Nylon slide pads line the mouth of a telescopic boom. Each is kept from being dragged along by two of the pegs wanted here, eight to a machine and 1,200 a year.

Measure inward from the boom tube's outer face. The steel wall is 8 mm thick and can be drilled or tapped. Behind it come a shim of 0.3 to 3 mm, usually 1.5, and the 10 mm pad, both with 22.5 mm holes. The inner boom slides on the pad's far face and must never touch a peg. A pad's two pegs stand 90 mm apart along the boom. A collar 8 mm high is welded round the tube at its mouth, with its near face 14.1 mm from the axis of the front peg.

Pads are changed on site, so a peg must come out from outside with a spanner, while the tube's inside can't be reached. Drag on a pad is 7.7 kN at most, shared by its two pegs, and reverses with every stroke. The boom works in rain.

Nylon creeps under a screw thread, so the pad should bear on a smooth shank. The peg therefore has two zones: an M24 x 1.5 thread that holds in the wall, and a plain 22 mm end that stands in the pad. The thread is larger than the shank, which lets the peg go in from outside.

It reaches 17.5 mm inward. With the usual shim, 8 mm of shank lie in the pad: 3.85 kN over 22 x 8 mm is 22 MPa, or 27 with the thickest shim. With the thinnest shim the sliding face is at 18.3 mm, still 0.8 mm beyond the tip. Wear uses that up, so a pad on this shim must be changed before it has lost 0.8 mm.

I turn it from pre-hardened 42CrMo4 and plate it. The 34 mm head seats on the tube and sets the depth; it is 6 mm high, with two flats 27 mm apart. A 2 mm relief under it lets it seat fully. Thread lock holds against the reversing drag.

With the holes 90 mm apart, the front peg of each pad can't be screwed in: its head sweeps a radius of 17 mm and strikes the collar by 2.9 mm. A head small enough to pass, under 28 mm, would still leave no room for the spanner's jaws beside the collar. So I ask the designers of tube, shims and pads to put their holes 50 mm apart, each 20 mm nearer the pad's middle. That leaves 34 mm from the front peg's axis to the collar and 33 mm to the other head, enough for the spanner's jaws as well. The rear peg comes out first, to give the spanner more swing at the front one. The peg is the same at either spacing, but the front ones can be fitted only with the holes at 50 mm.

The part in CadQuery (millimetres):

```python
"""Pad peg, thread lock."""

import cadquery as cq

PIN_HEAD_T = 6
BOOM_WALL = 8
PEG_THREAD = 24
PEG_D = 22
PEG_L = 17.5
PEG_RELIEF = 2
PEG_HEAD = 34
PEG_FLATS = 27


def round_part(*profile):
    """A body of revolution about z through (radius, z) corners."""
    return cq.Workplane("XZ").polyline(profile).close().revolve(360, (0, 0), (0, 1))


tip, shank, crest, head = -PEG_L, PEG_D / 2, PEG_THREAD / 2, PEG_HEAD / 2
peg = round_part((0, tip), (shank - 0.5, tip), (shank, tip + 0.5), (shank, -BOOM_WALL), (crest, 1 - BOOM_WALL), (crest, -PEG_RELIEF), (shank, -PEG_RELIEF), (shank, 0),
                 (head, 0), (head, PIN_HEAD_T - 1), (head - 1, PIN_HEAD_T), (0, PIN_HEAD_T))
peg = peg.intersect(cq.Workplane("XY").box(PEG_FLATS, 2 * PEG_HEAD, 2 * PEG_HEAD))

result = peg
```
